Upper and lower body shell meet at the leading edge of a short wing stub. They are only about 1.5 mm thick there and need something behind the seam to be bonded to.

All positions are from the aircraft's centreline and nose joint. The leading edge runs from 131 mm aft at 182 out, through 150 aft at 225 out, to 177 aft at 285 out. There the root rib's inner face begins. On the right-hand side an airspeed probe's holder fills the nose out to 180. A 3 mm former crosses at 223; its front end stands 7 mm behind the leading edge. Branches and hard landings knock this edge. Each aircraft has two stubs, so 400 pieces a year, and I'd like one part for both sides.

I use a level strip of 3 mm plywood, laser cut, that lies in the nose like a tongue. Both shells are glued over its front edge, so a knock on the seam goes into wood. That edge alone is too little to hold them: the upper shell meets 2.2 mm of it and the lower only 0.8, and behind it both curve away from the strip. So a bead of thickened glue, about 3 mm wide, must fill the corner between each shell and the strip.

Its front edge follows the inside of the shells at both faces of the strip; the rear edge runs 13 mm behind the leading edge. It spans from 182 to 285 mm out. The inner end is set by the probe's holder on the right. The left could take a longer strip, but the same length makes it one part: it is flat, so turned over it fits the other side.

A slot 3.2 mm wide, open to the rear, takes the former's nose. It locates the strip along the wing, keeps it from sliding aft while the glue sets and ties the two together. It doesn't hold the height: before the glue grips, the strip is set level, with its top 2.2 mm above the seam.

CAD program (CadQuery, mm):

```python
"""Stub edge strip, as it lies on the left: x out from the centreline, y aft from the nose joint.
z = 0 is the middle of the strip's thickness, which lies 0.7 above the shells' seam in the aircraft."""

import math
import cadquery as cq

SHELL = 1.1
GLUE = 0.1
STUB_FORMERS_X = (160, 223)
PITOT_X = -172
SWEEP = 24
ROOT_X = 305
ROOT_LEAD = 186
EDGE = 1.3
NOSE_GAIN = 0.4
COS_SWEEP = math.cos(math.radians(SWEEP))
ROOT_ROW = (ROOT_X, ROOT_LEAD, 424, 25, 11, 0)
STUB_ROWS = [(40, 44, 583, 50, 32, 0), (70, 72, 565, 42, 25, 0), (105, 95, 544, 35, 19, 0), (150, 117, 517, 31, 15, 0), (225, 150, 472, 27, 12, 0), ROOT_ROW]
ROOT_RIB_W = 20
RIB_T = 3
NOSE_STRIP = 7
EDGE_PLY = 13
EDGE_RISE = 0.7


def plate_at(solid, z):
    """The section of the solid at height z, as a plate of the strip's thickness about z = 0."""
    face = solid.intersect(cq.Face.makePlane(3000, 3000, (0, 0, z))).Faces()[0]
    plate = cq.Solid.extrudeLinear(face, cq.Vector(0, 0, RIB_T))
    return cq.Workplane(obj=plate).translate((0, 0, -z - RIB_T / 2))


def thickness(s):
    """NACA four-digit thickness at s of the chord, 1 at its highest."""
    return 10 * (0.2969 * math.sqrt(s) - 0.126 * s - 0.3516 * s ** 2 + 0.2843 * s ** 3 - 0.1036 * s ** 4)


def between(rows, x):
    a, b = next((a, b) for a, b in zip(rows, rows[1:]) if x <= b[0])
    return tuple(u + (v - u) * (x - a[0]) / (b[0] - a[0]) for u, v in zip(a, b))


def skin_z(row, y, half, wall=0.0):
    """Height of the upper (1) or lower (-1) face of a wing station at y, or of the face so far under it."""
    def height(at):
        s = min(max((at - row[1]) / (row[2] - row[1]), 0), 1)
        rear = max(s - 0.4, 0) / 0.6
        return EDGE * s + (row[3 if half > 0 else 4] - 0.3 * EDGE) * thickness(s) - half * row[5] * 6.75 * rear ** 2 * (1 - rear)
    slope = (height(y + 0.1) - height(y - 0.1)) / 0.2 / COS_SWEEP
    return half * max(height(y) - wall * math.hypot(1, slope), 0.1)


def aerofoil(row, half, wall=0.0):
    """Half the section of a wing station, closed along the seam."""
    nose, tail = row[1] + wall + (NOSE_GAIN * max(2 - row[0] / ROOT_X, 1) if wall > 0 else 0), row[2] - wall
    spots = [nose + (tail - nose) * (k / 10) ** 2 for k in range(1, 11)]
    return (
        cq.Workplane("YZ", origin=(row[0], 0, 0))
        .spline([(nose, 0), *((y, skin_z(row, y, half, wall)) for y in spots)], parameters=list(range(11)))
        .lineTo(tail, 0)
        .close()
        .val()
    )


def stub(half, wall=0.0):
    return cq.Solid.makeLoft([aerofoil(row, half, wall) for row in STUB_ROWS])


def stub_plugs():
    return [stub(half, SHELL + GLUE) for half in (1, -1)]


plugs = stub_plugs()
rows = STUB_ROWS
span = (10 - PITOT_X, ROOT_X - ROOT_RIB_W - GLUE)
formers = STUB_FORMERS_X[1:]

edge = [between(rows, span[0]), *[row for row in rows if span[0] < row[0] < span[1]], between(rows, span[1])]
upper, lower = (plate_at(plug, EDGE_RISE + half * RIB_T / 2) for plug, half in zip(plugs, (1, -1)))
strip = (
    cq.Workplane("XY")
    .polyline([*[(x, y + EDGE_PLY) for x, y, *_ in edge], (span[1], 0), (span[0], 0)])
    .close()
    .extrude(RIB_T / 2, both=True)
)
notches = (
    cq.Workplane("XY")
    .pushPoints([(x, between(rows, x)[1] + NOSE_STRIP - GLUE) for x in formers])
    .box(RIB_T + 2 * GLUE, 2 * EDGE_PLY, RIB_T, centered=(True, False, True))
)

result = upper.intersect(lower).intersect(strip).cut(notches)
```
